Weld dust must stay out of the cable room in a robot's frame. A cast cover closes it, metal to metal, on a 2 mm land along its rim. Inside that land the cover is recessed by 0.8 mm, and the seal you are to design lies there. The cover's wall is only about 5.5 mm wide, land included; the frame's rim opposite is 13 mm.

x counts from the robot's turning axis, z from the floor, in mm. The outline is a band drawn round circles at (132, 488) radius 92, (−108, 378) radius 20, (−110, 318) and (118, 318) radius 18, with a hollow of radius 40 at (178, 358). M6 screws pass at (192, 548), (92, 562), (15, 495), (−60, 429), (−120, 350), (−60, 308), (60, 308), (131, 364) and (203, 442).

The cover comes off for service. Some oil mist. 600 a year.

The cover stops on metal, so the recess alone decides the squeeze. A 1 mm sheet in 0.8 mm is pressed by 20 per cent, however hard the screws are pulled. NBR takes the oil mist.

The strip is 4 mm wide and starts 2.3 mm inside the outline. The 0.3 mm keeps it off the land, where a pinched edge would hold the cover open. On the inner side it is free to bulge, which rubber needs, because it changes shape but hardly volume.

A strip this thin would wander while the cover goes on. At each screw it widens to a 13 mm eye, trimmed at the strip's outer edge, with a 6.6 mm hole, so nine screws hold it in place and no glue is needed when it is changed.

The shape is flat and the same every time, so a steel-rule die cuts it from sheet in one stroke, with little tooling cost.

CAD program (CadQuery, mm):

```python
"""Frame gasket, drawn lying flat: y is the height above the floor, which the brief calls z, and the sheet's thickness runs along z."""

import math
import cadquery as cq

GASKET = 1
GASKET_LAND = 2
CLEARANCE = {3: 3.4, 4: 4.5, 5: 5.5, 6: 6.6, 8: 9, 10: 11, 16: 18.5}
HOOD_PLAN = [(132, 488, 92), (-108, 378, 20), (-110, 318, 18), (118, 318, 18), (178, 358, -40)]
HOOD_SCREWS = [(192, 548), (92, 562), (15, 495), (-60, 429), (-120, 350), (-60, 308), (60, 308), (131, 364), (203, 442)]


def polar(radius, angle, about=(0, 0)):
    return about[0] + radius * math.cos(math.radians(angle)), about[1] + radius * math.sin(math.radians(angle))


def heading(a, b):
    return math.degrees(math.atan2(b[1] - a[1], b[0] - a[0]))


def grown(plan, by):
    return [(u, v, radius + by) for u, v, radius in plan]


def face(plan):
    """The sketch inside a plan."""
    pairs = list(zip(plan, plan[1:] + plan[:1]))
    outward = [heading(a, b) - math.degrees(math.acos((a[2] - b[2]) / math.dist(a[:2], b[:2]))) for a, b in pairs]
    sketch = cq.Workplane("XY").moveTo(*polar(plan[0][2], outward[-1], plan[0]))
    for k, (a, b) in enumerate(pairs):
        sweep = (outward[k] - outward[k - 1]) % 360 - 360 * (a[2] < 0)
        middle, end = [polar(a[2], outward[k - 1] + sweep * part, a) for part in (0.5, 1)]
        sketch = sketch.threePointArc(middle, end).lineTo(*polar(b[2], outward[k], b))
    return sketch.close()


def gasket(plan, screws, band):
    pads = cq.Workplane("XY").pushPoints(screws).circle(6.5).extrude(GASKET)
    holes = cq.Workplane("XY").pushPoints(screws).circle(CLEARANCE[6] / 2).extrude(GASKET)
    opening = face(grown(plan, -band)).extrude(GASKET).cut(pads)
    return face(plan).extrude(GASKET).cut(opening).cut(holes)


plan = HOOD_PLAN
screws = HOOD_SCREWS
band = 4

result = gasket(grown(plan, -GASKET_LAND - 0.3), screws, band)
```
